This is the visible outer side of a toy robot's left arm, which swings loosely by hand and should show a sleeve, an elbow and a mitten, with the hand ending just below the hips, 44 mm under the shoulder axis. A flat plate 0.2 mm thick, cut to suit the shell, closes its inner side; measured outwards from the plate's outer face, a pivot on the shoulder axis is Ø3.6 up to 4.6 mm, then tapers to Ø2.0 and ends at 9.5 mm, and its tip should steady the arm as a second bearing. The carton leaves 17 mm outwards from that face, the surface is printed before forming, and 8,000 are needed a year.

A printed surface and 8,000 a year point to a drawing in 0.2 mm tinplate, DC01 under its tin. Everything therefore arches one way, out from the flat rim, so that the elbow rings, forearm ribs and mitten all leave the die without undercuts. A straight wall of 1.2 mm beside the rim gives a clean trim line.

The arm runs from 5.6 mm above the shoulder to 50.2 mm below it and stands 11.6 mm out at the elbow, well within the 17 mm. At the shoulder its crown lies 9.0 mm out. A Ø2.1 hole there takes the Ø2 pivot, whose tip would show by only 0.5 mm; to bear the cap described below it needs 1.9 mm.

Heat would spoil the print, so the plate is held by four tabs, each 2 mm wide, folded 1.3 mm over its back. Two sit 4 mm below the shoulder, the others near the hand. At about 6 N per mm of width they would open at 48 N if all four shared the pull. They don't: the pivot holds the plate at the shoulder, so without a cap outside the shell the upper two would carry nearly all of a child's pull outwards, and open at 24 N at most. Parts of a toy that a child can grip should stay on under 70 N, and a shell that comes off bares raw tin edges. Wider tabs alone wouldn't cure it: they sit 4 mm below the pivot, so 70 N puts 70 × 4 = 280 N mm into the plate, which is about 13 mm wide there and bends at 13 × 0.2² / 4 × 230 MPa = 30 N mm. The pivot's designer is therefore asked to let it end 10.9 mm out instead of 9.5, with the edge of its tip rounded by no more than 0.2 mm, and a brass cap, Ø4.6 and 2 mm high, is pressed 1.5 mm deep on that tip outside the shell, once the tabs are folded. The cap's underside then stands 9.4 mm out, just clear of the swinging shell, and takes the pull straight to the pivot; its top, 11.4 mm out, lies within the carton's 17 mm. With a Ø1.94 bore, chamfered by 0.15 mm at its mouth, on the Ø2 tip it grips at 100 MPa or more over 1.5 - 0.15 - 0.2 = 1.15 mm, and holds about 0.15 × 100 × π × 2 × 1.15 = 108 N, above the 70 N. No arm should be made before the pivot is lengthened: on one that ends 9.5 mm out the cap finds no grip, and the shell still opens at 24 N at most.

The part in build123d (millimetres):

```python
"""Left arm shell. Shoulder, elbow rings, ribbed forearm and mitten; it arches outward along -Y, and the robot's front is -X."""

import math
from bisect import bisect
from functools import cache
from itertools import accumulate
from build123d import *

TIN = 0.2
LAP_PLAY = 0.04                     # between sheets that lie on each other: room for their print
TAB_W = 2.0
CURVED_TAB = 0.14                   # a flat tongue that goes on from a curved wall is drawn inside that wall's thickness
FOLD = 1.3                          # the folded end of a tab; it opens at 6 N for each mm of width
RIM = 6.0                           # straight wall that a drawn form has beyond its trim line
ARM_HOLE = 2.1
ARM_PIVOT_L = 10.8                  # the longer pivot asked for: it starts 0.1 and ends 10.9 out from the plate, and a cap on its tip holds the shell
SLEEVE_ARM = [(-50.2, -7, -4, 2.2, 2.2), (-49.3, -8.6, -2.6, 4, 2.4), (-46.5, -9.4, -1.4, 5.2, 2.8), (-44, -9.6, -0.8, 5.4, 2.8), (-42.4, -11.6, -0.5, 5.5, 2.6),
              (-40, -11.2, -0.3, 5.8, 2.6), (-37, -7.6, 0, 6.2, 2.4), (-35.2, -7.5, 1.3, 7.4, 2.4), (-33.6, -6.8, 1.3, 7.3, 2.4), (-32, -6.9, 2.6, 8.4, 2.4),
              (-30.2, -6.1, 2.7, 8.1, 2.4), (-28.4, -6.3, 4, 9.2, 2.4), (-26.4, -5.5, 4.3, 9, 2.4), (-24, -5.5, 5.6, 9.9, 2.4), (-21.5, -5.7, 7, 11, 2.4),
              (-18.6, -5.1, 7.1, 10.4, 2.4), (-15.3, -5.9, 8, 11.6, 2.4), (-12, -5.4, 7.2, 10.1, 2.6), (-7, -6, 6.8, 9.6, 2.6), (0, -6.1, 6.1, 9, 2.6),
              (2.6, -5.3, 5.3, 7.4, 2.5), (4.8, -3.4, 3.4, 4.6, 2.3), (5.6, -1.4, 1.4, 2.2, 2.2)]
ARM_WALL, ARM_TABS = 1.2, (-4, -4, -45.3, -40)


def block(x, y, z):
    """A box between two values on each axis."""
    return Solid.make_box(*(abs(b - a) for a, b in (x, y, z)), Plane((min(x), min(y), min(z))))


def strip(path, t, inside):
    """The section of sheet t thick whose middle follows the path, bent with that inside radius."""
    points, sides = [Vector(p) for p in path], []
    ways = [(b - a).normalized() for a, b in zip(points, points[1:])]
    for side in (1, -1):
        out = [Vector(-w.Y, w.X) * (side * t / 2) for w in ways]
        here, edges = points[0] + out[0], []
        for p, a, b, m, n in zip(points[1:], ways, ways[1:], out, out[1:]):
            back = (inside + t / 2) * math.tan(math.radians(a.get_angle(b)) / 2)
            edges += [Edge.make_line(here, p - a * back + m), Edge.make_tangent_arc(p - a * back + m, a, here := p + b * back + n)]
        sides.append([*edges, Edge.make_line(here, points[-1] + out[-1])])
    ends = [Edge.make_line(sides[0][k] @ at, sides[1][k] @ at) for k, at in ((0, 0), (-1, 1))]
    return Face(Wire([*sides[0], *sides[1], *ends]))


def tab(at, along, out, path, width=TAB_W, t=TIN, inside=0.1):
    """A bent tab: its path counts from at, in the directions along and out."""
    plane = Plane(at, x_dir=along, z_dir=Vector(along).cross(Vector(out))).offset(-width / 2)
    return Solid.extrude(plane * strip(path, t, inside), plane.z_dir * width)


def piercer(axis, at, u, v=0, r=0, long=2.0, turn=0):
    """A piercing punch along X, Y, Z or a vector: round of diameter u, or u by v on the next two axes."""
    square_on = {"X": Plane.YZ, "Y": Plane.ZX, "Z": Plane.XY}
    plane = (Plane(at, square_on[axis].x_dir, square_on[axis].z_dir) if isinstance(axis, str) else Plane(at, z_dir=axis)).offset(-long / 2)
    with BuildSketch(mode=Mode.PRIVATE) as shape:
        Circle(u / 2) if not v else RectangleRounded(u, v, r, turn) if r else Rectangle(u, v, turn)
    punch = Solid.extrude(plane * shape.face(), plane.z_dir * long)
    punch.label = axis if isinstance(axis, str) else "cam"
    return punch


def row_at(rows, place):
    """The sizes at a place between rows, on curves that pass through them and never overshoot."""
    k = min(max(bisect([r[0] for r in rows], place) - 1, 0), len(rows) - 2)
    return eased(rows, [r[0] for r in rows], k, place)


def eased(rows, run, k, place):
    def slope(i):
        rates = [[(v - u) / (run[j + 1] - run[j]) for u, v in zip(rows[j], rows[j + 1])] for j in (max(i - 1, 0), min(i, len(rows) - 2))]
        return [2 * p * q / (p + q) if p * q > 0 else 0 for p, q in zip(*rates)]
    h = run[k + 1] - run[k]
    t = (place - run[k]) / h
    return [(1 + 2 * t) * (1 - t) ** 2 * a + t * (1 - t) ** 2 * h * p + t * t * (3 - 2 * t) * b + t * t * (t - 1) * h * q
            for a, b, p, q in zip(rows[k], rows[k + 1], slope(k), slope(k + 1))]


def arch(z, x0, x1, depth, full, wall, count=16):
    """Evenly spaced points of one section: from x0 to x1, arching from y = -wall to y = -depth."""
    turns = [math.pi * k / 400 for k in range(401)]
    fine = [Vector((x0 + x1) / 2 - (x1 - x0) / 2 * math.copysign(abs(math.cos(a)) ** (2 / full), math.cos(a)),
                   -wall - (depth - wall) * (math.sin(a) ** (2 / full) if 0 < a < turns[-1] else 0), z) for a in turns]
    run = [0, *accumulate((b - a).length for a, b in zip(fine, fine[1:]))]
    spots = [(bisect(run, s := run[-1] * k / count) - 1, s) for k in range(1, count)]
    return [fine[0], *(fine[i] + (fine[i + 1] - fine[i]) * ((s - run[i]) / (run[i + 1] - run[i])) for i, s in spots), fine[-1]]


def sculpted(rows, wall, inset, pitch, rim=RIM):
    """A drawn form lofted along Z through rows (z, x0, x1, depth, fullness), inset below its surface. It arches toward -Y, and its straight wall runs on to y = rim."""
    run = [0, *accumulate(math.hypot(b[0] - a[0], max(abs(v - u) for u, v in zip(a[1:4], b[1:4]))) for a, b in zip(rows, rows[1:]))]
    count = round(run[-1] / pitch)
    places = [run[-1] * i / count for i in range(count + 1)]
    grid = [arch(*eased(rows, run, min(bisect(run, s) - 1, len(rows) - 2), s), wall) for s in places]
    sections = []
    for i, row in enumerate(grid):
        below, above, last = grid[max(i - 1, 0)], grid[min(i + 1, count)], len(row) - 1
        round_ways = [Vector(0, -1, 0), *(b - a for a, b in zip(row, row[2:])), Vector(0, 1, 0)]
        points = [p - w.cross(b - a).normalized() * inset for p, w, a, b in zip(row, round_ways, below, above)]
        if i in (0, count):
            points = [Vector(p.X, p.Y, row[0].Z + (inset if i == 0 else -inset)) for p in points]
        speed = (points[1] - points[0]).length
        curve = Edge.make_spline(points, [round_ways[0] * speed, round_ways[-1] * speed], parameters=list(range(last + 1)), scale=False)
        corners = [points[-1], Vector(points[-1].X, rim + inset, points[-1].Z), Vector(points[0].X, rim + inset, points[0].Z), points[0]]
        sections.append(Wire([curve, *(Edge.make_line(a, b) for a, b in zip(corners, corners[1:]))]))
    return Solid.make_loft(sections)


def side_of(rows, z, column):
    """Where a form's straight wall stands at height z, and the direction out of it."""
    slope, way = (row_at(rows, z + 0.5)[column] - row_at(rows, z - 0.5)[column]), 1 if column == 2 else -1
    return Vector(row_at(rows, z)[column], 0, z), Vector(way, 0, -way * slope).normalized()


@cache
def sleeve_arm_form(inset):
    return sculpted(SLEEVE_ARM, ARM_WALL, inset, 0.8)


def sleeve_arm_tabs():
    return [side_of(SLEEVE_ARM, z, column) for z, column in zip(ARM_TABS, (1, 2, 1, 2))]


def sleeve_arm_trim(folded):
    stubs = [] if folded else [Plane(at, x_dir=(0, 1, 0), z_dir=out) * block((-1, TIN + FOLD), (-TAB_W / 2, TAB_W / 2), (-1, 1)) for at, out in sleeve_arm_tabs()]
    return block((-20, 20), (-20, 0), (-60, 10)) + stubs


def sleeve_arm_piercings():
    return [piercer("Y", (0, -ARM_PIVOT_L / 2, 0), ARM_HOLE, long=ARM_PIVOT_L + 2)]


folded = True

with BuildPart() as arm:
    add(sleeve_arm_form(0))
    add(sleeve_arm_form(TIN), mode=Mode.SUBTRACT)
    add(sleeve_arm_trim(folded), mode=Mode.INTERSECT)
    if folded:
        over = TIN * 1.5 + LAP_PLAY
        add([tab(at, (0, 1, 0), out, [(-0.2, -TIN / 2), (over, -TIN / 2), (over, -FOLD)], t=CURVED_TAB) for at, out in sleeve_arm_tabs()])
    add(sleeve_arm_piercings(), mode=Mode.SUBTRACT)

result = arm.part
```
